Dummy equipment boxes on a training arm must look like closed units 360 mm long, 450 across and 260 high, and this part is one lengthwise half of such a box's cover. It meets an identical half at mid-length and is welded to it. The underside of the box's base is the datum. The base is a channel 445.4 mm wide with upright lips 36 mm high, and each lip has two M6 nuts 22 mm up, one 50 mm in from each end of the box. The box is empty and hangs at any angle indoors. Two boxes need four halves a year.

Folded in one piece, the cover would be a pan with four walls 260 mm deep. Split at mid-length, each half is an end wall with three flanges only 180 mm deep: two sides and the top. The halves are the same, so one flat pattern and one set of bends serve all four.

The sheet is 2 mm 5052-H32, which bends to a 2 mm inside radius without cracking and welds well at the seam. An empty box needs no more.

The sides are 450 mm apart outside and 446 inside, so the cover slips over the base with 0.3 mm a side. Each side has one 6.6 mm hole, 22 mm up and 50 mm from the end wall, for the screw into the base's nut. The flanges stop short of the neighbouring bends, which keeps the corners from clashing as they fold. If they stayed short over their whole depth, they would leave a slot 3.5 mm wide along both upper long edges, and the box wouldn't look closed. So the top grows from 441 to 445 mm wide and the sides from 255.5 to 257.5 mm high, both only from 5 mm off the end wall's outer face, to pass the bends. The 0.7 mm gap that is left is welded shut from outside, and so is the hole, up to 3.5 mm wide, that stays beside the bends at each upper corner.

The part in build123d (millimetres):

```python
"""Large cover half, lying on its end wall: z = 0 is that wall's outer face, and x points up from the underside of the box's base."""

from types import SimpleNamespace as Sizes
from build123d import *

CLEAR = {3: 3.4, 5: 5.5, 6: 6.6, 8: 9, 10: 11, 12: 13.5, 16: 17.5, 20: 22, 24: 26, 36: 39}  # ISO 273
CLINCH = Sizes(m=6, hole=8.7, shank=0.9, d=11, high=4)  # self-clinching nuts in all tapped sheet
PACKS = {"Large": (360, 450, 260), "Medium": (260, 450, 260), "Small": (200, 300, 170)}  # along, across, high
PACK = Sizes(t=2, base_t=3, lip=36, screw=CLINCH.m, screw_z=22, inset=50, play=0.3)
EDGE = Sizes(start=5, gap=0.5)  # past the bends, top and sides end so far from each other's inner faces
INWARD = Plane((0, 0, 0), x_dir=(0, 0, 1), z_dir=(-1, 0, 0)).location  # turns z to the box's -x, and x upward


def corners_of(size, centre=(0, 0)):
    return [(centre[0] + a * size[0] / 2, centre[1] + b * size[1] / 2) for a, b in ((1, 1), (-1, 1), (-1, -1), (1, -1))]


def drilled(places, d, deep):
    """Holes that go in against each place's z."""
    with Locations(*[place * Pos(0, 0, -deep / 2) for place in places]):
        Cylinder(d / 2, deep, mode=Mode.SUBTRACT)


def sheet_section(middle, t, plane, radii=None):
    """The section of a sheet whose middle runs through these corners; inside radii are t unless given."""
    points = [Vector(*p) for p in middle]
    ways = [(b - a).normalized() for a, b in zip(points, points[1:])]
    lefts = [Vector(-w.Y, w.X) for w in ways]
    mitres = [lefts[0], *[(a + b) / (1 + a.dot(b)) for a, b in zip(lefts, lefts[1:])], lefts[-1]]
    sides = {s: [p + m * (s * t / 2) for p, m in zip(points, mitres)] for s in (1, -1)}
    with BuildSketch(plane) as section:
        Polygon(*sides[-1], *sides[1][::-1], align=None)
        for k, r in enumerate(radii or [t] * (len(points) - 2), 1):
            inside = 1 if ways[k - 1].cross(ways[k]).Z > 0 else -1
            for s in (inside, -inside):
                fillet(section.vertices().sort_by_distance(sides[s][k])[0], r + t * (s != inside))
    return section.sketch


def channel_line(wide, high, t):
    return ((t / 2 - wide / 2, high), (t / 2 - wide / 2, t / 2), (wide / 2 - t / 2, t / 2), (wide / 2 - t / 2, high))


def pan_flange(size, t):
    """A pan's flange stops short of the bends beside it."""
    return size - 4 * t - 1


def pan(long, wide, high, t):
    """A floor on z = 0 with four flanges folded up."""
    extrude(sheet_section(channel_line(long, high, t), t, Plane.XZ), pan_flange(wide, t) / 2, both=True)
    extrude(sheet_section(channel_line(wide, high, t), t, Plane.YZ), pan_flange(long, t) / 2, both=True)


def pack_screws(kind):
    """Places on a pack's two sides, from the underside of its base."""
    long, wide, _ = PACKS[kind]
    return [Plane((x, y, PACK.screw_z), z_dir=(0, y, 0)).location for x, y in corners_of((long - 2 * PACK.inset, wide))]


def cover_places(kind):
    return [Rot(0, 0, angle) * Pos(PACKS[kind][0] / 2, 0) * INWARD for angle in (0, 180)]


kind = "Large"

long, wide, high = PACKS[kind]
with BuildPart() as half:
    pan(2 * high, wide, long / 2, PACK.t)
    split(bisect_by=Plane.YZ)
    # The top and the two sides reach on toward each other; what stays open is welded shut from outside
    short, deep = PACK.t + EDGE.gap, long / 2 - EDGE.start
    with Locations((high - PACK.t / 2, 0, EDGE.start + deep / 2)):
        Box(PACK.t, wide - 2 * short, deep)
    with Locations(*[((high - short) / 2, side * (wide - PACK.t) / 2, EDGE.start + deep / 2) for side in (1, -1)]):
        Box(high - short, PACK.t, deep)
    drilled([cover_places(kind)[0].inverse() * place for place in pack_screws(kind)], CLEAR[PACK.screw], PACK.t)

result = half.part
```
